Needed: the lowest rail of the rear wall of an outdoor cat house, 10,000 a year. It carries the boards and one edge of a slide-out floor, and holds the nut of the screw that locks that floor. Heights are from the ground, lengths from the wall's middle, seen from inside.

- Posts stand 480 mm apart, 20 mm thick and 30 mm wide. Their centred grooves, 8.6 mm wide and 7 mm deep, end in a half round centred at 92 mm. Holes for 3.5 x 50 mm screws are at 100 mm.
- Boards 8 mm thick stand in the rail; their opening starts at 125 mm.
- At least 70 mm must stay free below.
- A floor cleat 30 mm deep lies inside, its top at 106 mm, with 3.5 x 45 mm screws at 99 mm, at 0 and 180 mm to each side.
- The M6 T-nut (barrel 7.5 mm, flange 19 x 1.5 mm) sits at 110 mm, 120 mm to the left, flange inside. The cleat overlaps its rim.
- Load: 150 N at mid-length. Rain runs down the boards.

I use spruce, 20 x 40 mm, with its underside at 85 mm. The bending stress under 150 N at mid-length is about 4 MPa, so the fittings decide the height, not the load.

The top edge has an 8.6 mm groove, 7 mm deep, for the boards. Water collects there, so two 5 mm holes drain it downward, 150 mm to each side of the middle. The end tenons are 8.4 mm thick and 6.5 mm long. They are set back 7 mm from the underside, because the posts' grooves end round and a full tenon would jam in the curve.

The T-nut's bore is 7.5 mm, 25 mm above the underside, which leaves about 4 mm of wood beneath the groove. A 20 mm counterbore, 1.5 mm deep, sinks the flange flush so that the cleat can lie flat over its rim. Pilots of 2.5 mm take the posts' and the cleat's screws.

The part in OpenSCAD (millimetres):

```openscad
// Rear bottom rail. z = 0 is its underside, 85 mm above the ground; +Y faces inside, so +X is to the left seen from inside.

$fn = 96;

WIDTH = 540;
// frame sections and their eased edges
THICK = 20;
FACE = 30;
WIDE = 40;
EASE = 1;
SPAN = WIDTH - 2 * FACE;                // between the posts of one wall
BOTTOM_Z = 85;
BOARD_T = 8;
GROOVE = 7;
TENON = 6.5;
TENON_FIT = 0.2;
BOARD_SLOT = BOARD_T + 0.6;
GAP = 1;                                // where one piece only has to clear another
// drains under the groove
WEEP_D = 5;
WEEP_X = [-150, 150];
FLOOR_Z = 106;                          // underside
LOCK_X = -120;
LOCK_Z = 4;
NUT_D = 7.5;
NUT_FLANGE = 19;
NUT_T = 1.5;
// screws of the floor cleats
CLEAT_X = [-180, 0, 180];
CLEAT_DROP = 7;
RAIL_SCREW = [3.5, 50];
CLEAT_SCREW = [3.5, 45];
DRILLS = [[3.5, 2.5]];                  // screw diameter, pilot diameter
FRONT_RAIL_Z = 100;

end_x = SPAN / 2 + TENON;
screw_z = FRONT_RAIL_Z - BOTTOM_Z;
end_depth = RAIL_SCREW[1] - (FACE - TENON) + 0.5;
eps = 0.01;

// Box centred in X and Y, standing on z = 0
module block(size) {
    translate([-size[0] / 2, -size[1] / 2, 0])
        cube(size);
}

// Stub tenons, set back from the lower edge to clear the round end of a routed groove
module tenons() {
    translate([0, 0, GROOVE])
        block([SPAN + 2 * TENON, BOARD_SLOT - TENON_FIT, WIDE - 2 * GROOVE]);
}

module groove() {
    translate([0, 0, WIDE - GROOVE])
        block([SPAN + 2 * eps, BOARD_SLOT, GROOVE + eps]);
}

// Moulded frame section
module section() {
    hull() {
        block([SPAN, THICK - 2 * EASE, WIDE]);
        translate([0, 0, EASE])
            block([SPAN, THICK, WIDE - 2 * EASE]);
    }
}

// Hole from the inner face towards the outside
module inner_hole(x, z, d, depth) {
    translate([x, THICK / 2 + eps, z])
        rotate([90, 0, 0])
            cylinder(d = d, h = depth + eps);
}

difference() {
    union() {
        section();
        tenons();
    }

    groove();

    // Pilots along the rail, through both its tenons
    for (side = [1, -1])
        translate([side * (end_x + eps), 0, screw_z])
            rotate([0, -90 * side, 0])
                cylinder(d = lookup(RAIL_SCREW[0], DRILLS), h = end_depth + eps);

    // Pilots for the floor cleats
    for (x = CLEAT_X)
        inner_hole(x, FLOOR_Z - BOTTOM_Z - CLEAT_DROP,
                   lookup(CLEAT_SCREW[0], DRILLS), CLEAT_SCREW[1] - FACE + 0.5);

    // Weeps
    for (x = WEEP_X)
        translate([x, 0, -eps])
            cylinder(d = WEEP_D, h = WIDE + 2 * eps);

    // Nut seat
    inner_hole(-LOCK_X, FLOOR_Z + LOCK_Z - BOTTOM_Z, NUT_D, THICK + eps);
    inner_hole(-LOCK_X, FLOOR_Z + LOCK_Z - BOTTOM_Z, NUT_FLANGE + GAP, NUT_T);
}
```
